Two of these supports hold an underwater vehicle's battery housing, an anodised aluminium tube 89 mm in diameter that weighs about 2.6 kg filled, so each bears some 13 N at rest and must also grip while the crew pulls the end cap off. Taking the tube's axis as datum, a 12.7 mm floor panel lies 52.3 mm below, with M5 screws coming up through it at 32 mm to each side; an upper clamp half closes from above with M4 screws at 54 mm to each side, its lower faces 0.5 mm above the axis. Steel blocks stand 9 mm from the support's middle plane on one side. It lives in sea water, and 300 are needed a year.

The saddle touches anodised aluminium in sea water, so I want a material that neither scratches the coating nor forms a galvanic pair with it. Acetal meets both wishes and holds a thread well enough for screws that are seldom undone. I rout the profile from 16 mm plate, which leaves 1 mm to the steel blocks.

The seat is a half circle of the tube's own 89 mm. Under it 7.8 mm of acetal remain. The upper faces stop 0.5 mm below the axis, so a 1 mm gap lets the M4 screws close the clamp on the tube.

The foot is 80 mm wide and slopes out at 45° to 120 mm, which puts material round the clamp's threads. Those are 14.5 mm deep. The M5 threads from below are 15 mm deep, and their drill holes stop about 2 mm short of the seat.

CAD program (CadQuery, mm):

```python
"""Battery saddle."""

import cadquery as cq

PITCH = {2: 0.4, 2.5: 0.45, 3: 0.5, 4: 0.7, 5: 0.8, 10: 1.5}
SIDES = (1, -1)  # port, starboard
SHEET = 12.7  # half-inch polyethylene
BOTTOM_UNDER = 8
BOTTOM_TOP = BOTTOM_UNDER + SHEET
TUBE_D = 89
AXIS_Z = 73
CLAMP_W = 16
CLAMP_GAP = 1
CLAMP_HALF = 60
CLAMP_SCREW_X = 54
CLAMP_THREAD = 14.5
SADDLE_HALF, SADDLE_SCREW_X, SADDLE_THREAD = 40, 32, 15


def drill_depth(size, thread):
    """How deep the tap drill's full diameter goes under a blind thread."""
    return thread + 2.5 * PITCH[size]


def tapped(body, face, places, size, thread):
    """Blind threads over their tap drill's hole."""
    return (
        body.copyWorkplane(face)
        .pushPoints(places)
        .hole(size, thread)
        .pushPoints(places)
        .hole(size - PITCH[size], drill_depth(size, thread))
    )


SADDLE_FLOOR = BOTTOM_TOP - AXIS_Z
SADDLE_TOP = cq.Workplane("ZX", origin=(0, -CLAMP_GAP / 2, CLAMP_W / 2))
SADDLE_UNDER = cq.Workplane("XZ", origin=(0, SADDLE_FLOOR, CLAMP_W / 2))
SADDLE_TOP_HOLES = [(0, sx * CLAMP_SCREW_X) for sx in SIDES]
SADDLE_FLOOR_HOLES = [(sx * SADDLE_SCREW_X, 0) for sx in SIDES]

# One half of the angular clamp, about the battery tube's axis; y is up.
right_half = [
    (SADDLE_HALF, SADDLE_FLOOR),
    (CLAMP_HALF, SADDLE_FLOOR + CLAMP_HALF - SADDLE_HALF),
    (CLAMP_HALF, -CLAMP_GAP / 2),
]

saddle = (
    cq.Workplane("XY")
    .polyline(right_half + [(-x, y) for x, y in reversed(right_half)])
    .close()
    .extrude(CLAMP_W)
    .edges("|Z").edges(">>Y[1]").fillet(3)
    .edges("|Z").edges("<Y").fillet(2)
    .edges("|Z").edges(">Y").fillet(1)
    .cut(cq.Workplane("XY").circle(TUBE_D / 2).extrude(CLAMP_W))
)
saddle = tapped(saddle, SADDLE_TOP, SADDLE_TOP_HOLES, 4, CLAMP_THREAD)
saddle = tapped(saddle, SADDLE_UNDER, SADDLE_FLOOR_HOLES, 5, SADDLE_THREAD)

result = saddle
```
